Behind a robot's knee, the thigh's frame and cables need a cover that the folding shin can still pass.

Datum: knee axis on the leg's middle plane; x sideways, y rearward, z up the thigh, mm.
1. Fixing: a cross beam, rear face at y -16, with M3 threads at x ±25, z 130.
2. The shin's two legs, each from x 47 to 127.5 either side, swing up behind the thigh to 145° of fold, and there pass through its rear outline up to z 131.
3. The outer skin follows 74 radius round the knee, then a hollow of R60 about y 75, z 175. Half width is 173 up to z 91, then tapers to 109 at z 167.
4. A front guard covers everything ahead of y 0, and the sides to within 5 of the rear outline. Its rear screws enter M3 threads in the thigh's side plates, at x ±145, y 38, z ±22.
5. The upper thigh covers begin at z 172.
6. Light knocks only; indoors. 30 a year.

The shin's legs fold into the space where a plain rear cover would be, so two slots run up to z 136. They reach from x 45 to 131 and leave 2 mm inside, 3.5 mm outside and 4.7 mm above each leg. What remains is a bridge across the top with three tongues: one between the legs and one outside each. The sides taper here, so the slots' height sets the necks on which the outer two hang. Slots up to z 144 would leave each a neck 1.7 mm wide and at most 3 mm deep, which 1 N at 150 mm bends to 60 N/mm², over the 48 that PA12 bears. Up to z 136 the necks are 6.8 mm wide, but even a solid one, 5 mm deep, would bear only 9 N there.

So each outer tongue also has a 3 mm web inside, at x 145 to 148, which lies on the thigh's side plate and is clamped under the guard's two rear screws. It runs from z 90 down to -55. Below it, 20 N at the tongue's tip, 48 mm out, bends the skin of 42 by 2.5 mm to 22 N/mm². The guard's designer is asked to begin its four rear bosses at x 148, 3 mm shorter, and to take M3x12 screws there instead of M3x8: 2 mm of boss, 3 mm of web and 7 mm of thread. These four screws must be out before this cover comes off. Without them each outer tongue hangs on its neck alone, which less than 9 N at 150 mm can break, so the loose cover is held by its bridge, never by a tongue.

This cover's own threads are in the beam, about 44 mm in front of the skin at that height. Two 10 mm bosses run from its face out to the skin. Each is a tube: the screw clamps 2 mm of material at the beam, and the driver goes down a 6.2 mm well. Short M3 screws are enough, and their heads disappear.

Long bosses, slots and a curved skin in one piece suit powder printing in PA12; a mould would need deep cores for 30 parts a year. The wall is 2.5 mm. The seam with the front guard lies along the rear edge.

The part in FreeCAD (millimetres):

```python
"""Knee back cover."""

import math
import FreeCAD as App
import Part
from FreeCAD import Vector

THIGH = 372
LEG_FACE = 125
WALL = 2.5  # printed covers
CLEAR = {2: 2.4, 2.5: 2.9, 3: 3.4, 4: 4.5, 5: 5.5, 6: 6.6, 8: 9, 10: 11}
SINK = {2: 4.4, 2.5: 5.2, 3: 6.2, 4: 7.8, 5: 9.5, 6: 11, 8: 15, 10: 18}
COVER_SCREW = 3
THIGH_SIDE = [(0, 0, 74), (75, 175, -60), (0, THIGH, 68), (-8, 293, 80), (-124.5, 8, 9), (-103.5, -30, 9)]
THIGH_HALF = [(173, -90), (173, 91, 12), (109, 167, 12), (109, 500)]
THIGH_WINDOW = [(34, 168, 10), (50, 186, 15), (50, 500)]
THIGH_SPLIT, KNEE_SLOT_X, KNEE_SLOT_FRONT, KNEE_SLOT_BACK = 172, (45, 131), -82, 136
KNEE_WEB, KNEE_WEB_SIDE = 3, (33, 80, -55, 90, 5)  # thickness, and the side outline before the skin trims it
LEG_EDGE = 4
CAP_MOUTH = 64
CAP_SCREW_PCD = 88
LEG_PLATE = 16
LEG_STANDOFF = 4
BEAM = (60, 34)
THIGH_BEAM = (-46, 130)
FAR = 900


def both_sides(half):
    """A symmetric outline from its right half."""
    return [*half, *[(-p[0], *p[1:]) for p in reversed(half)]]


def belt(discs, inset=0):
    """The face inside a belt that runs anticlockwise round discs (u, v, radius)."""
    discs = [(Vector(u, v, 0), r - inset) for u, v, r in discs]
    runs = [math.atan2((b - a).y, (b - a).x) + math.asin((p - q) / (b - a).Length) for (a, p), (b, q) in zip(discs, discs[1:] + discs[:1])]

    def rim(angle, centre, r):
        return centre + Vector(math.sin(angle), -math.cos(angle), 0) * r

    edges = []
    for k, (centre, r) in enumerate(discs):
        turn = (runs[k] - runs[k - 1]) % math.tau - (math.tau if r < 0 else 0)
        if r:
            edges.append(Part.Arc(rim(runs[k - 1], centre, r), rim(runs[k - 1] + turn / 2, centre, r), rim(runs[k], centre, r)).toShape())
        edges.append(Part.LineSegment(rim(runs[k], centre, r), rim(runs[k], *discs[(k + 1) % len(discs)])).toShape())
    return Part.Face(Part.Wire(edges))


def outline(points, inset=0):
    """The face inside a polygon of corners (u, v) or (u, v, radius)."""
    if sum(a[0] * b[1] - a[1] * b[0] for a, b in zip(points, points[1:] + points[:1])) < 0:
        points = points[::-1]
    discs = []
    for before, here, after in zip(points[-1:] + points[:-1], points, points[1:] + points[:1]):
        corner = Vector(here[0], here[1], 0)
        a = (corner - Vector(before[0], before[1], 0)).normalize()
        b = (Vector(after[0], after[1], 0) - corner).normalize()
        way = math.copysign(1, a.cross(b).z)
        r = way * max(here[2] - way * inset, 0.5) if len(here) > 2 else 0
        centre = corner + Vector(-a.y - b.y, a.x + b.x, 0) * ((r + inset) / (1 + a.dot(b)))
        discs.append((centre.x, centre.y, r))
    return belt(discs)


def rectangle(u0, u1, v0, v1, r):
    return outline([(u0, v0, r), (u1, v0, r), (u1, v1, r), (u0, v1, r)])


def prism(face, axis, start=-FAR, end=FAR):
    """Extrudes a face along an axis, from start to end: (y, z) across x, (x, z) across y, (x, y) across z."""
    way, turn = {
        "x": (Vector(1, 0, 0), App.Rotation(Vector(1, 1, 1), 120)),
        "y": (Vector(0, 1, 0), App.Rotation(Vector(1, 0, 0), 90)),
        "z": (Vector(0, 0, 1), App.Rotation()),
    }[axis]
    face.Placement = App.Placement(way * start, turn)
    return face.extrude(way * (end - start))


def side_edges(part):
    """The long edges between a leg link's sides and its front and back."""
    def is_side(face):
        u0, u1, v0, v1 = face.ParameterRange
        return abs(face.normalAt((u0 + u1) / 2, (v0 + v1) / 2).x) > 0.3
    sides = [e for f in part.Faces if is_side(f) for e in f.Edges]
    return [e for e in sides if sum(e.isSame(o) for o in sides) == 1]


def thigh_body(inset=0):
    body = prism(belt(THIGH_SIDE, inset), "x")
    body = body.common(prism(outline(both_sides(THIGH_HALF), inset), "y"))
    body = body.cut(prism(outline(both_sides(THIGH_WINDOW), -inset), "y"))
    return body.makeChamfer(LEG_EDGE - inset / 2, side_edges(body))


def screw_bosses(cover, places, body, d=10, grip=2):
    """Bosses from each place out to the skin, with a well for the screw's head."""
    out = Vector(0, 1, 0)
    for place in places:
        cover = cover.fuse(Part.makeCylinder(d / 2, 90, place, out).common(body))
    for place in places:
        cover = cover.cut(Part.makeCylinder(CLEAR[COVER_SCREW] / 2, 90, place, out))
        cover = cover.cut(Part.makeCylinder(SINK[COVER_SCREW] / 2, 90 - grip, place + out * grip, out))
    return cover


THIGH_OUTER = LEG_FACE + LEG_STANDOFF + LEG_PLATE


def cap_screws(x, angles, pcd=CAP_SCREW_PCD):
    """Cover screws on a circle about a leg axis; angles run from the link's line toward its front."""
    return [Vector(x, -pcd / 2 * math.sin(math.radians(a)), pcd / 2 * math.cos(math.radians(a))) for a in angles]


CAP_ANGLES = (60, 120, 240, 300)


def beam_cover_screws(centre=(0, 0)):
    return [Vector(s * 25, centre[0] + BEAM[0] / 2, centre[1]) for s in (1, -1)]


def thigh_shell():
    x0, x1 = KNEE_SLOT_X
    shell = thigh_body().cut(thigh_body(WALL))
    for s in (1, -1):
        shell = shell.cut(prism(rectangle(s * x0, s * x1, KNEE_SLOT_FRONT, 200, 9), "z", -FAR, 0))
        shell = shell.cut(prism(rectangle(s * x0, s * x1, -20, KNEE_SLOT_BACK, 9), "y", 0, FAR))
    return shell.cut(Part.makeCylinder(CAP_MOUTH / 2, 2 * FAR, Vector(-FAR, 0, 0), Vector(1, 0, 0)))


def make_knee_back_cover():
    cover = thigh_shell().common(Part.makeBox(2 * FAR, FAR, FAR + THIGH_SPLIT, Vector(-FAR, 0, -FAR)))
    # The front covers take the sides with them, so that the seam lies on the rear edge.
    cover = cover.cut(prism(belt(THIGH_SIDE, LEG_EDGE + 1), "x"))
    body = thigh_body(1)
    cover = screw_bosses(cover, beam_cover_screws(THIGH_BEAM), body)
    # a web in each outer tongue, under the guard's rear screws; its holes are wide, to allow for the print
    for s in (1, -1):
        web = prism(rectangle(*KNEE_WEB_SIDE), "x", s * THIGH_OUTER, s * (THIGH_OUTER + KNEE_WEB)).common(body)
        for p in cap_screws(-FAR, CAP_ANGLES[2:]):
            web = web.cut(Part.makeCylinder((CLEAR[COVER_SCREW] + 1) / 2, 2 * FAR, p, Vector(1, 0, 0)))
        cover = cover.fuse(web)
    return cover.removeSplitter()


result = make_knee_back_cover()
Part.show(result)
```
